- It sits under the stop cap of an outdoor mower, carries the cap's spring, ends its travel and keeps rain off the board below.
- Datum: cap axis, board's top face; mm.
- Switch on the axis: body 7 × 7 × 8 high, plunger up to z 13.2, with 3 of travel.
- Spring: 17 outside, 1 wire, round the switch; up to 11 N.
- Cap: 44 flange, its foot at z 7.5 at rest. It must land after 3, also under a 100 N palm.
- Above: the cap's guide ring, 44.6 outside, foot at z 9.3. Rain runs down inside it.
- Three posts of the cover end at z 4.5, at (±28, 16) and (0, −30). Their 3.5 screws come up through the board.
- The board is 1.6 thick and has a 7.5 hole at (−11.5, −13).
- Yearly need: 4,000.

Water and a switch share one axis here, so the part is a cup with a chimney. The floor lies at 4.5 mm, where the cap's flange lands after exactly 3 mm. The rim, at 10.5 mm, overlaps the guide ring's foot by 1.2 mm, so rain from the guide falls into the cup.

The chimney's bore is at least 10.6 mm, because the switch measures 9.9 mm over its corners. Its outside, 14.6 mm at the root, centres the spring, which is 15 mm inside. It stands 5.2 mm above the floor and keeps the water from the switch. A spout with a 3 mm bore passes the hole in the board and ends 3.2 mm below it.

Three ears sit between the cover's posts and the board, so the same screws hold all three. I mould it in ASA with a 2 mm floor; everything draws along the axis.

The model, in build123d:

```python
"""Stop cup. Seat of the stop spring and end of the cap's travel. Rain that runs down the guide stays outside the chimney round the switch, and leaves by the spout through the board.
Z counts from the ground under the mower: the board's top face, zero in the brief, lies at z = 176.8 here."""

import math
from build123d import *

FACE_Z = 190
STOP_TRAVEL = 3
STOP_FOOT = 184.3
STOP_FLOOR, STOP_CUP_T, STOP_CUP_R, STOP_CUP_RIM = STOP_FOOT - STOP_TRAVEL, 2, 22.5, 187.3
CHIMNEY_R, CHIMNEY_TOP, DRAIN_AT, DRAIN_D, DRAIN_BORE, DRAIN_FOOT = 5.3, 186.5, (-11.5, -13), 6, 3, 172
KEYBOARD_TOP = FACE_Z - 13.2
KEYBOARD_SCREWS = [(-28, 16), (28, 16), (0, -30)]
CLEAR = 3.9
BOSS_D = 7.4


def tan(degrees):
    return math.tan(math.radians(degrees))


def rod(d, z0, z1, at=(0, 0), draft=0.0):
    """A round pin along Z, d across at z0, that narrows towards z1 by its draft."""
    plane = Plane((*at, z0), x_dir=(1, 0, 0), z_dir=(0, 0, z1 - z0))
    length = abs(z1 - z0)
    return Solid.make_cone(d / 2, d / 2 - length * tan(draft), length, plane) if draft else Solid.make_cylinder(d / 2, length, plane)


def turned(points):
    """A solid of revolution about Z from its half section (radius, z)."""
    with BuildPart() as part:
        with BuildSketch(Plane.XZ):
            Polygon(*points, align=None)
        revolve(axis=Axis.Z)
    return part.solid()


under, r, t = STOP_FLOOR - STOP_CUP_T, STOP_CUP_R, STOP_CUP_T
with BuildPart() as cup:
    with BuildSketch(Plane.XY.offset(under)):
        for x, y in KEYBOARD_SCREWS:
            with Locations(Location((x, y), math.degrees(math.atan2(y, x)))):
                Circle(BOSS_D / 2)
                Rectangle(math.hypot(x, y) - r + 2, BOSS_D, align=(Align.MAX, Align.CENTER))
        Circle(r + t - 0.3)
    extrude(amount=t)
    add(turned([(r - 0.1, STOP_FLOOR), (r + t - 0.3, STOP_FLOOR), (r + t - 0.4, STOP_CUP_RIM), (r, STOP_CUP_RIM)]))
    add(rod(2 * (CHIMNEY_R + t), STOP_FLOOR, CHIMNEY_TOP, draft=1))
    add([rod(BOSS_D, under, KEYBOARD_TOP, at, 1) for at in KEYBOARD_SCREWS])
    add(rod(DRAIN_D, under, DRAIN_FOOT, DRAIN_AT, 1))
    add([rod(2 * CHIMNEY_R + 0.3, under, CHIMNEY_TOP, draft=1), rod(DRAIN_BORE + 0.2, STOP_FLOOR, DRAIN_FOOT, DRAIN_AT, 0.6)], mode=Mode.SUBTRACT)
    add([rod(CLEAR, KEYBOARD_TOP, STOP_FLOOR, at) for at in KEYBOARD_SCREWS], mode=Mode.SUBTRACT)

result = cup.part
```
